This case holds the greased worm drive that swings a pair of climbing arms on a bomb disposal robot, and mounts inside the hull's 10 mm aluminium side wall. From the arms' shaft (x along the hull, z up, depth from the wall), the worm wheel with its clutch is 129.4 mm across and turns 16 to 57 mm deep; the shaft leaves inward in a 45 mm sleeve; the upright worm stands at x = 78.2, 39 deep, in two 30204 bearings 96 mm apart, whose inner rings are pressed on in place. Its gearmotor (47 mm pilot, four M6 on a 48 mm square) sits at z = 69, an M10 x 1 sensor at x = 34, z = 17, and a cable guard's two M5 screws at x = ±14, z = 57, both inward; the worm thrusts 11.6 kN, room ends at x = -78 and 115, z = -80 and 70, 78 deep, and 120 are needed yearly.

Grease and 11.6 kN of thrust ask for a stiff, tight box. At 120 a year a casting pattern doesn't pay, so I mill it from 6061-T6 plate.

The open side lies on the hull wall. One 130 mm bore from there clears the wheel by 0.3 mm a side and leaves a 12 mm floor, which takes a 45 x 62 x 8 lip seal, the sensor and the guard's screws. Both bearing seats are bored in line from the top before the wheel's room breaks in between them.

The far seat continues as a 37 mm bore. An anvil reaches through it to back the inner ring while the worm is pressed in, and an end cover seal then shuts it. The 5.75 mm of metal left under that bearing sees 11,600 / (π × 47 × 5.75) = 14 MPa in shear.

Four M8 screws clamp the case. Two 8 mm dowels take the thrust; even one alone would see 11,600 / 50 = 230 MPa, which hardened steel bears.

CAD program (CadQuery, mm):

```python
"""Flipper gear case. x and z count from the arms' shaft, y outward from the robot's middle plane: the hull wall's inner face is y = 132, so depth is 132 - y."""

import math
import cadquery as cq

PITCH = {6: 1, 8: 1.25}
LEAD_IN = 0.5
BEARINGS = {"30204": (20, 47, 15.25)}
TIGHT = 0.02
SEAT = 0.02
SLIP = 0.03
HULL_Y = 142
SIDE_T = 10
INNER_Y = HULL_Y - SIDE_T
GUARD_SCREWS = [(-14, 57), (14, 57)]
FLIPPER_GEARS = (3, 40, 36)


def lead_angle(gears):
    return math.degrees(math.asin(gears[0] / gears[2]))


def wheel_radius(gears):
    return gears[0] * gears[1] / 2 / math.cos(math.radians(lead_angle(gears)))


def centres(gears):
    return round(wheel_radius(gears) + gears[2] / 2, 1)


CASE_X, CASE_Y, CASE_Z, WORM_Y = (-69, 110), 62, 69, 93  # flipper gear case
CASE_SCREWS = [(-56, -56), (-56, 56), (100, -44), (100, 44)]
CASE_PINS, CASE_PIN, GREASE_AT = [(-61, -41), (100, 24)], 8, (centres(FLIPPER_GEARS), 0)
FLIPPER_WORM_HALF = 48
END_COVERS = {"30204": (37, 5)}  # bore and width; through this bore an anvil backs the far cone while the worm is pressed in
FLIPPER_MOTOR_SCREWS = [(-24, -24), (-24, 24), (24, -24), (24, 24)]
READ_HEAD_AT = (34, 17)


def seat(part, d, depth):
    """A fitting bore with its lead-in."""
    return part.pushPoints([(0, 0)]).cskHole(d, d + 2 * LEAD_IN, 90, depth)


def make_flipper_gear_case():
    worm_x = centres(FLIPPER_GEARS)
    _, cup, cup_width = BEARINGS["30204"]

    hull_side = cq.Workplane("XZ", origin=(0, INNER_Y, 0))
    arm_side = cq.Workplane("XZ", origin=(0, CASE_Y, 0))
    motor_end = cq.Workplane("XY", origin=(worm_x, WORM_Y, CASE_Z))
    cover_end = cq.Workplane(cq.Plane((worm_x, WORM_Y, -CASE_Z), (1, 0, 0), (0, 0, -1)))

    case = (
        cq.Workplane("XY")
        .box(CASE_X[1] - CASE_X[0], INNER_Y - CASE_Y, 2 * CASE_Z)
        .edges("|Y")
        .fillet(6)
        .translate(((CASE_X[0] + CASE_X[1]) / 2, (CASE_Y + INNER_Y) / 2, 0))
    )

    # wheel chamber and the arms' shaft
    case = case.copyWorkplane(hull_side).pushPoints([(0, 0)]).circle(130 / 2).cutBlind(INNER_Y - CASE_Y - 12)
    case = seat(case.copyWorkplane(arm_side), 62, 8)
    case = case.pushPoints([(0, 0)]).hole(50, 12)

    # worm bore
    case = seat(case.copyWorkplane(motor_end), cup + SLIP, CASE_Z + FLIPPER_WORM_HALF)
    case = case.pushPoints([(0, 0)]).hole(cup - SEAT, CASE_Z + FLIPPER_WORM_HALF + cup_width)
    case = seat(case.copyWorkplane(cover_end), END_COVERS["30204"][0], CASE_Z - FLIPPER_WORM_HALF)

    # motor screws: blind threads, with the tap drill's run-out under them
    case = (
        case.copyWorkplane(motor_end)
        .pushPoints(FLIPPER_MOTOR_SCREWS)
        .hole(6 - PITCH[6], 16 + 2 * PITCH[6])
        .pushPoints(FLIPPER_MOTOR_SCREWS)
        .hole(6, 16)
    )

    # read head and guard screws
    case = (
        case.copyWorkplane(arm_side)
        .pushPoints([READ_HEAD_AT])
        .hole(10, 12)
        .pushPoints(GUARD_SCREWS)
        .hole(5, 12)
    )

    # case screws, pins and grease hole
    case = (
        case.copyWorkplane(hull_side)
        .pushPoints(CASE_SCREWS)
        .circle((8 - PITCH[8]) / 2)
        .cutBlind(12 + 2 * PITCH[8])
        .pushPoints(CASE_SCREWS)
        .circle(8 / 2)
        .cutBlind(12)
        .pushPoints(CASE_PINS)
        .circle((CASE_PIN - 0.2) / 2)
        .cutBlind(13)
        .pushPoints(CASE_PINS)
        .circle((CASE_PIN - TIGHT) / 2)
        .cutBlind(11)
        .pushPoints([GREASE_AT])
        .circle(8 / 2)
        .cutBlind(INNER_Y - WORM_Y)
    )
    return case


result = make_flipper_gear_case()
```
